- Pivot on which a drone's propeller blade folds, and which holds it at speed.
- Datum: the hub's underside, heights upward. The hub sits flat on the motor there, so nothing may stand proud.
- Hub: reamed 10 mm bore up to 5.5 mm, with a recess below, 13.5 mm wide and 1.1 mm deep.
- Blade's eye: 10.02 mm bore, from 6 to 18 mm; it turns on this part.
- Top plate: reamed 10 mm bore from 19.4 to 22.4 mm; it is dropped on last.
- An M5 screw, 10 mm long over a 1 mm washer, closes the top and must carry none of the pull.
- Load: 3 kN sideways at 4,600 rpm, shared by hub and plate.
- Rain and pesticide; 4,800 a year.

The blade's pull should go through a stout pin borne at both ends, and never through a screw thread. Stainless 303 stands the spray and turns cleanly, so the whole part comes off a lathe from bar.

The lower 4 mm is 10.03 mm across and is pressed into the hub. Above that it is 9.97 mm, so the eye turns freely and the top plate drops on. A head, 13 mm across and 1 mm thick, stops it in the recess and stays 0.1 mm inside the underside. The top ends flush with the plate.

The M5 thread is 11 mm deep, which takes the screw with room to spare. It leaves the pin hollow at mid-eye, where bending is greatest: about 8.6 N m on 91 mm³ gives 94 MPa, less than half of the steel's yield.

The part in FreeCAD (millimetres):

```python
"""Blade bush. The blade's pivot, borne in reamed bores of hub and plate: it takes 3 kN in double shear, and the screw none of it."""

import math
import FreeCAD as App
import Part
from FreeCAD import Vector

HUB_T = 5.5
HUB_PLATE_T = 3.04
BLADE_ROOT_T = 12
BUSH_D, WASHER_T, SPRING_GAP = 10, 0.5, 0.9  # a disc spring presses each blade with 190 N, for 0.6 N m of friction
HUB_GAP = BLADE_ROOT_T + 2 * WASHER_T + SPRING_GAP
BUSH_HEAD, BUSH_SEAT, BUSH_TAP = (13, 1), (13.5, 1.1), 11  # the head and its counterbore under the hub


def tan(degrees):
    return math.tan(math.radians(degrees))


def revolved(profile):
    """(radius, height) points revolved about the z axis."""
    points = [Vector(r, 0, z) for r, z in profile]
    half = Part.Face(Part.makePolygon(points + points[:1]))
    return half.revolve(Vector(0, 0, 0), Vector(0, 0, 1), 360)


def tapped(d, pitch, z0, depth):
    """A blind tapped hole that runs from z0 by depth, drilled 2.5 pitches further."""
    way, core = math.copysign(1, depth), (d - pitch) / 2
    floor = z0 + depth + way * 2.5 * pitch
    return revolved([(0, z0), (d / 2, z0), (d / 2, z0 + depth), (core, z0 + depth), (core, floor), (0, floor + way * core * tan(31))])


def blade_bush_profile():
    """From the top, which lies flush with the hub plate: the journal, the press seat and the head. z = 0 is the hub's underside."""
    r, top, seat = BUSH_D / 2, HUB_T + HUB_GAP + HUB_PLATE_T, BUSH_SEAT[1]
    return [(r - 0.3, top), (r - 0.015, top - 0.3), (r - 0.015, HUB_T), (r + 0.015, HUB_T - 0.4), (r + 0.015, seat), (BUSH_HEAD[0] / 2, seat), (BUSH_HEAD[0] / 2, seat - BUSH_HEAD[1])]


profile = blade_bush_profile()
part = revolved([(0, profile[0][1]), *profile, (0, profile[-1][1])])
part = part.cut(tapped(5, 0.8, profile[0][1], -BUSH_TAP))  # M5

result = part
Part.show(result)
```
